Between its end pulleys, a robot's rubber track needs a support that keeps it from sagging inward or running off sideways. One design must serve the upper and lower runs on both sides. Heights are from the line through the axles, lengths from mid-way between them, and widths inward from the side frame's face.

- The belt's tooth tips run at height 66.8. A rib 8 wide, centred at width 11.5, reaches in to 62.1.
- The frame offers 5.5 mm openings at lengths 0 and ±197, height 40.3. On the upper run they are slots that let the support move out by 14 to tension the belt.
- Pulley flanges of 148 diameter stand at ±290. Frame posts reach height 28.
- A stair edge can press with 600 N anywhere along the run.
- Grit and water, with the belt sliding at up to 1 m/s.
- Needed: 200 a year.

The belt slides on this piece, so I want a material that runs dry against rubber and does not rust: acetal, milled from bar.

It is a 410 mm beam, 20 x 20, which stays 18 mm clear of the pulley flanges. A groove 9 wide and 5 deep takes the belt's rib with 0.5 mm at each side and guides it. The ends of the running face slope down by 4 mm over 15, so the teeth do not catch.

Three ears reach down to the frame's openings and carry M5 threads right through. The beam between them stays at 20 mm high. With 600 N midway between two ears, taken as a simple beam of 197 mm, the moment is 29.6 N m. The grooved section has a modulus of 949 mm³, so the stress is 31 MPa, about half of what acetal bears.

The piece is symmetric end to end, so turning it over in the frame's plane serves the other run.

The part in build123d (millimetres):

```python
"""Skid, drawn for the upper run before it is raised. x = 0 is mid-way between the axles, y = 0 is the middle of the 20 mm beam, 56.3 above the line through the axles, and z = 0 is the side frame's face, with widths inward toward -z."""

import math
from build123d import *

PULLEY_W = 12
HUB_AT = 180
HUB_FLANGE = 21
TRACK_OUT = HUB_AT + 2 * PULLEY_W + HUB_FLANGE
TRACK_AT = (HUB_AT + TRACK_OUT) / 2
SKID_GROOVE = (9, 5)
FRAME_AT = 214
SKID_L, SKID_W, SKID_H, SKID_HOLES, SKID_HOLES_IN = 410, 20, 20, (-197, 0, 197), 16
SKID_EAR = (16, 23)
CUT = Mode.SUBTRACT


class Outline(BaseSketchObject):
    """A closed outline through corners (x, y), or (x, y, radius) where the corner is rounded."""

    def __init__(self, corners, mode=Mode.ADD):
        spots, runs = [Vector(c[0], c[1]) for c in corners], []
        for k, corner in enumerate(corners):
            p = spots[k]
            a, b = (spots[k - 1] - p).normalized(), (spots[(k + 1) % len(spots)] - p).normalized()
            half, r = math.radians(a.get_angle(b)) / 2, corner[2] if len(corner) > 2 else 0
            runs.append([p + a * (r / math.tan(half)), p + (a + b).normalized() * (r / math.sin(half) - r), p + b * (r / math.tan(half))] if r else [p])
        edges = []
        for run, after in zip(runs, runs[1:] + runs[:1]):
            edges += [Edge.make_three_point_arc(*run)] if len(run) == 3 else []
            edges += [Edge.make_line(run[-1], after[0])] if (run[-1] - after[0]).length > 1e-6 else []
        face = Face(Wire(edges))
        super().__init__(face if face.normal_at().Z > 0 else -face, 0, None, mode)


def both_sides(half):
    """The corners of an outline that is symmetric about x = 0, from those with x > 0."""
    return [*half, *((-c[0], *c[1:]) for c in reversed(half))]


def top(z):
    return Plane.XY.offset(z)


def face(origin, normal):
    return Plane(origin, z_dir=normal)


def drill(plane, spots, d, depth, sink=0.0):
    """Holes into the face that the plane lies on, countersunk to the diameter sink."""
    with Locations(plane), Locations(*spots):
        Cylinder(d / 2, depth, align=(Align.CENTER, Align.CENTER, Align.MAX), mode=CUT)
        if sink:
            Cone(d / 2, sink / 2, (sink - d) / 2, align=(Align.CENTER, Align.CENTER, Align.MAX), mode=CUT)


def threaded(plane, spots, m, depth, pitch=None):
    """Tapped holes, drawn at the thread's outside diameter; coarse, unless a pitch is given."""
    drill(plane, spots, m, depth)


end, (ear, low), half = SKID_L / 2, SKID_EAR, SKID_H / 2
with BuildPart() as skid:
    with BuildSketch(Plane.XY.offset(-SKID_W)):
        Outline(both_sides([(end - 15, half), (end, half - 4), (end, -low, 3), (end - ear, -low, 3), (end - ear, -half, 6.5), (ear / 2, -half, 6.5), (ear / 2, -low, 3)]))
    extrude(amount=SKID_W)
    with Locations((0, half, TRACK_AT - FRAME_AT)):
        Box(SKID_L, 2 * SKID_GROOVE[1], SKID_GROOVE[0], mode=CUT)
    threaded(top(0), [(x, -SKID_HOLES_IN) for x in SKID_HOLES], 5, SKID_W)

result = skid.part
```
